We need the cover of a two-wire terminal on a transformer; covers stand side by side at 15 mm. X is from its mid-plane, Y out from the core, Z up.

It goes on from above, over a carrier 12.2 mm wide. The carrier's back plate lies at Y 6.7 to 9, Z 10.5 to 23.6, with a bead 0.26 mm high across its front at Z 22.9. A 1.8 mm web on the mid-plane joins it to a post that starts at Y 11.4 and ends at Z 32.3. In front is a live metal U, 12 mm wide, out to Y 30.2 and up to Z 24. Its solder fork hangs down to Z 7.5. Under that the coil former's flange, its top at about Z -0.9, reaches out to Y 28.

Wires up to 4 mm², bare or ferruled over 10 to 12 mm, come down at X ±3.4 against the U's inner face, Y 29. Two push buttons, 3.4 x 3.6 mm, slide at X ±3.9, Y 21, with a 3.4 mm stroke. They snap in from below: barbs 0.55 mm high on their sides, with undersides at Z 37.1, keep them from dropping out, and noses that reach forward to Y 23.9 below Z 32.5 stop them upward. A 2 mm probe enters at X 0, Y 20.5. A 12 mm finger must reach nothing live. Limits: Y 38, Z 53. 140,000 a year.

Wires and probe enter from above, so the cover is a deep cap, moulded in flame-retardant glass-filled nylon with its chamber open below. At 14.9 mm wide it leaves 0.1 mm to its neighbour, with 1 mm side walls. Its rim leaves a gap to the flange of about 5 mm in front and 9 mm at the back, too narrow for a 12 mm finger.

The wire entries narrow from 5.6 to 5.2 mm. Below them a lip covers the metal's top edge, and a 45 degree funnel in it guides strands past. A ferrule's collar stops there, at Z 25.7.

The roof is 5.8 mm thick, which guides the buttons; a 1.6 mm slot on the mid-plane cores out its thick middle. The probe's hole is 2.2 mm.

Three slits in the back wall free two latches that hook 0.6 mm under the carrier's back plate. The middle slit, 2.8 mm, also clears the web. Each latch is 1.3 mm thick and 13.2 mm long, so snapping on past the plate's bead, which bends it 0.6 + 0.26 = 0.86 mm, strains it 1.5 x 1.3 x 0.86 / 13.2² = 1.0%.

The model, in CadQuery:

```python
"""Terminal housing."""

from math import radians, tan
import cadquery as cq

DRAFT, PLAY, FIT = 0.5, 0.1, 0.2  # FIT covers the scatter of two mouldings
SLOPE = tan(radians(DRAFT))
HOOD_W, HOOD_WALL, HOOD_BACK, HOOD_FRONT, HOOD_Z, HOOD_TOP = 14.9, 1, 6.9, 32.5, 2.8, 38.3
STEP_Y, STEP_Z, STEP_CHAMFER, BACK_CHAMFER = 17, 33.8, 1.5, 0.8
SKIRT = [(HOOD_BACK, 8.2), (STEP_Y, 7), (24, HOOD_Z)]
FRONT_RIB_W, RECESS_Y, RECESS_Z, RECESS_RAMP = 6, 31.3, 28.7, 1.4
GROOVE_X, GROOVE_W, GROOVE_Y, NICK_W, NICK_H = 3.1, 5.2, 9.3, 1.6, 1
ENTRY_X, ENTRY_Y, ENTRY_D, TEST_Y, TEST_D = 3.4, 27.6, 5.6, 20.5, 2.2
FUNNEL_D, FUNNEL_Z, LIP_Y, LIP_Z = 5.2, 25.7, 28.9, 24.2  # a ferrule's collar stops at FUNNEL_Z
ROOF_Y, ROOF_Z, LAND_Z, CORING_W, CORING_Y = 24, 32.5, 20, 1.6, (22.4, 25)
LATCH_X, LATCH_Y, LATCH_T, LATCH_BARB, LATCH_LEAD = (1.4, 4), 9, 1.3, 0.6, 2.2
GUIDE_X, GUIDE_Y = 5.2, 9.6
BAR_T = 1.2
BAR_FRONT = 29
SADDLE_Z = 10.5
BRIDGE_Z = 23.6
POST_Y = 11.4
LATCH_Z = SADDLE_Z - PLAY
BUTTON_X = 3.9
BUTTON_W = 3.4
BUTTON_BACK = 19.2
BUTTON_FRONT = 22.8
STROKE = 3.4
BUTTON_BARB = 0.55
BARB_Y = 21.5
BARB_Z = 37.1


def drafted(width, y0, y1, z0, z1, xs=(0,)):
    """Blocks centred on xs that narrow by the draft from z0 to z1."""
    return (
        cq.Workplane("XY", origin=(0, 0, z0))
        .pushPoints([(x, (y0 + y1) / 2) for x in xs])
        .rect(width, y1 - y0)
        .extrude(z1 - z0, taper=DRAFT)
    )


inside = HOOD_W - 2 * HOOD_WALL
back_wall = GROOVE_Y - (STEP_Z - HOOD_Z) * SLOPE + LATCH_T
front_wall, land = HOOD_FRONT - HOOD_WALL, BAR_FRONT + BAR_T + FIT
barb_y, tip = LATCH_Y - LATCH_BARB, LATCH_Z - LATCH_LEAD
# the chamber's front steps down: it backs the buttons' noses, covers the metal U's edge with a lip, and backs the U
chamber_front = (
    cq.Workplane("YZ")
    .polyline([
        (front_wall, ROOF_Z), (ROOF_Y, ROOF_Z), (ROOF_Y + (ROOF_Z - FUNNEL_Z) * SLOPE, FUNNEL_Z), (LIP_Y, FUNNEL_Z),
        (LIP_Y, LIP_Z), (land, LIP_Z), (land + PLAY, LAND_Z), (front_wall, LAND_Z - 3 * HOOD_WALL),
    ])
    .close()
    .extrude(HOOD_W, both=True)
)
chamber = drafted(inside, back_wall, front_wall, HOOD_Z, ROOF_Z).cut(chamber_front)

# stepped body with its skirt, a rib between the front recesses and two grooves behind
profile = (
    cq.Workplane("YZ")
    .polyline([
        *SKIRT, (HOOD_FRONT, HOOD_Z), (HOOD_FRONT, RECESS_Z - RECESS_RAMP), (RECESS_Y, RECESS_Z),
        (RECESS_Y - PLAY, HOOD_TOP), (STEP_Y + STEP_CHAMFER, HOOD_TOP),
        (STEP_Y + PLAY, HOOD_TOP - STEP_CHAMFER), (STEP_Y, STEP_Z),
        (HOOD_BACK + BACK_CHAMFER, STEP_Z), (HOOD_BACK, STEP_Z - BACK_CHAMFER),
    ])
    .close()
    .extrude(HOOD_W, both=True)
)
hood = (
    drafted(HOOD_W, HOOD_BACK, HOOD_FRONT, HOOD_Z, HOOD_TOP)
    .intersect(profile)
    .union(drafted(FRONT_RIB_W, ENTRY_Y, HOOD_FRONT, HOOD_Z, HOOD_TOP))
    .cut(drafted(GROOVE_W, 0, GROOVE_Y, STEP_Z, LATCH_Z, (-GROOVE_X, GROOVE_X)))
    .cut(chamber)
    .cut(drafted(CORING_W, *CORING_Y, FUNNEL_Z, HOOD_TOP - HOOD_WALL))
)

# three slits free two barbed latches in the back wall
slit = inside / 2 - LATCH_X[1]
for width, xs in ((2 * LATCH_X[0], (0,)), (slit, ((slit - inside) / 2, (inside - slit) / 2))):
    hood = hood.cut(drafted(width, 0, STEP_Y, HOOD_Z, BRIDGE_Z, xs))
hood = hood.cut(
    cq.Workplane("YZ")
    .polyline([
        (0, HOOD_Z), (STEP_Y, HOOD_Z), (STEP_Y, tip), (GROOVE_Y, tip),
        (barb_y, LATCH_Z - LATCH_BARB), (barb_y, LATCH_Z), (0, LATCH_Z),
    ])
    .close()
    .extrude(LATCH_X[1] + slit / 2, both=True)
)

# guides that run behind the carrier's post
guide = (GUIDE_X + inside / 2 + FIT) / 2
hood = hood.union(drafted(2 * (guide - GUIDE_X), GUIDE_Y, POST_Y, ROOF_Z, SADDLE_Z, (-guide, guide)))

# entries for wires up to 4 mm2 (IEC 60999), with a funnel in the lip
entry = (
    cq.Workplane("XZ")
    .polyline([
        (0, LIP_Z), (FUNNEL_D / 2 - FUNNEL_Z + LIP_Z, LIP_Z), (FUNNEL_D / 2, FUNNEL_Z),
        (ENTRY_D / 2, HOOD_TOP), (0, HOOD_TOP),
    ])
    .close()
    .revolve(360, (0, 0, 0), (0, 1, 0))
)
for x in (-ENTRY_X, ENTRY_X):
    hood = hood.cut(entry.translate((x, ENTRY_Y, 0)))

# button shafts, each with grooves for the barbs and a nick behind it, and the test hole
shafts = (-BUTTON_X, BUTTON_X)
hood = (
    hood
    .cut(drafted(BUTTON_W + 2 * FIT, BUTTON_BACK - FIT, BUTTON_FRONT + FIT, HOOD_TOP, ROOF_Z, shafts))
    .cut(drafted(BUTTON_W + 2 * (BUTTON_BARB + FIT), BARB_Y - FIT, BUTTON_FRONT + FIT,
                 HOOD_TOP, BARB_Z - STROKE - FIT - PLAY, shafts))
    .cut(drafted(NICK_W, STEP_Y, BUTTON_BACK, HOOD_TOP, HOOD_TOP - NICK_H, shafts))
    .cut(
        cq.Workplane("XY", origin=(0, TEST_Y, HOOD_TOP))
        .circle(TEST_D / 2)
        .extrude(ROOF_Z - HOOD_TOP, taper=DRAFT)
    )
)

result = hood
```
